Please design the tube that joins a cryopump's vacuum housing to the warm flange of its cold head. Heights are from the upper face of the housing's end plate.

The end plate is 304L, 10 mm thick, with a 71.6 mm hole and a 1.45 mm weld lip round it on the underside. The warm flange sits at 92 mm: a 73 mm shoulder, with a 68.9 mm spigot reaching 3 mm down. At 56 mm two tubes enter from opposite sides, 18.9 and 17.9 mm in diameter. Their inner ends lie 33 mm from the axis.

During assembly the neck is lowered over a cylinder with a 44 mm collar while standing 8.5 mm off centre, towards one of those tubes.

All joints are permanent and vacuum tight to 1e-8 mbar. Outside is atmosphere. Allow for the whole pump, 18 kg, being lifted by its head. Quantity: 300 a year.

The bore is 69 mm, which fits the flange's spigot with 0.1 mm to spare. Stock tube of 75 × 3 mm in 304L has that bore only in name, as its tolerances run to some tenths of a millimetre. The neck is therefore made from 76.1 × 5 mm tube, whose 66.1 mm bore leaves 1.45 mm a side to take out. The bore, the outside and the ends are all turned. 304L welds to its neighbours by TIG.

The bore also has to let the cylinder's collar past. With the neck 8.5 mm off centre, 33 − 22 − 8.5 = 2.5 mm remains between the collar and the nearer tube end.

The outside is 73 mm, flush with the flange's shoulder. Over the lowest 10 mm it steps down to 71.5 mm. The step rests on the end plate and sets the neck square, and the spigot ends flush with the plate's underside, where its 1.25 mm wall meets a lip of similar thickness.

Strength does not decide the wall. Atmosphere gives 0.1 × 36.5 / 2 = 1.8 MPa, and lifting gives 177 N / 276 mm² = 0.6 MPa in the spigot.

Two opposed cross holes, 19 and 18 mm, take the side tubes. The outside is polished.

The model, in build123d:

```python
"""Neck. z = 0 is the spigot's lower end, 10 mm below the end plate's upper face.

PLATE_TOP, NECK_TOP and PORT_Z are heights above the pump's inlet face.
"""

from build123d import *

PLATE_TOP = 249
PLATE_T = 10
NECK_D, NECK_BORE, NECK_TOP = 73, 69, 341
NECK_SPIGOT = 71.5
PORT_Z = 305
PORT_D = 19
PLATE_Z = PLATE_TOP - PLATE_T
NECK_L = NECK_TOP - PLATE_Z
ELBOW_D = 18
CENTRE = [(0, 0)]


def steps(z, *rows):
    """Corners (diameter, z) of a turned outline that starts at z. A row: diameter, z of its end, chamfer at its start, at its end."""
    corners = []
    for d, end, *chamfers in rows:
        first, last = chamfers or (0, 0)
        corners += [(d - 2 * first, z)] * bool(first) + [(d, z + abs(first)), (d, end - abs(last))] + [(d - 2 * last, end)] * bool(last)
        z = end
    return corners


NECK = {"outside": steps(0, (NECK_SPIGOT, PLATE_T), (NECK_D, NECK_L)), "inside": steps(0, (NECK_BORE, NECK_L))}
DOWN = (Align.CENTER, Align.CENTER, Align.MAX)


def turned(outside, inside, grooves=(), recesses=()):
    with BuildPart() as piece:
        with BuildSketch(Plane.XZ):
            Polygon(*[(d / 2, z) for d, z in outside + inside[::-1]], align=None)
            for cuts, side in ((grooves, Align.MIN), (recesses, Align.MAX)):
                for d, z, width in cuts:
                    with Locations((d / 2, z)):
                        Rectangle(d / 2, width, align=(side, Align.CENTER), mode=Mode.SUBTRACT)
        revolve(axis=Axis.Z)
    return piece.part


def holes(plane, places, d, depth):
    """Holes into the piece in hand, from a plane that looks out of it."""
    with Locations(*[plane.location * Pos(*place) for place in places]):
        Cylinder(d / 2, depth, align=DOWN, mode=Mode.SUBTRACT)


def side(x, z):
    return Plane((x, 0, z), z_dir=(x, 0, 0))


with BuildPart() as neck:
    add(turned(**NECK))
    holes(side(NECK_D / 2, PORT_Z - PLATE_Z), CENTRE, PORT_D, 6)
    holes(side(-NECK_D / 2, PORT_Z - PLATE_Z), CENTRE, ELBOW_D, 6)

result = neck.part
```
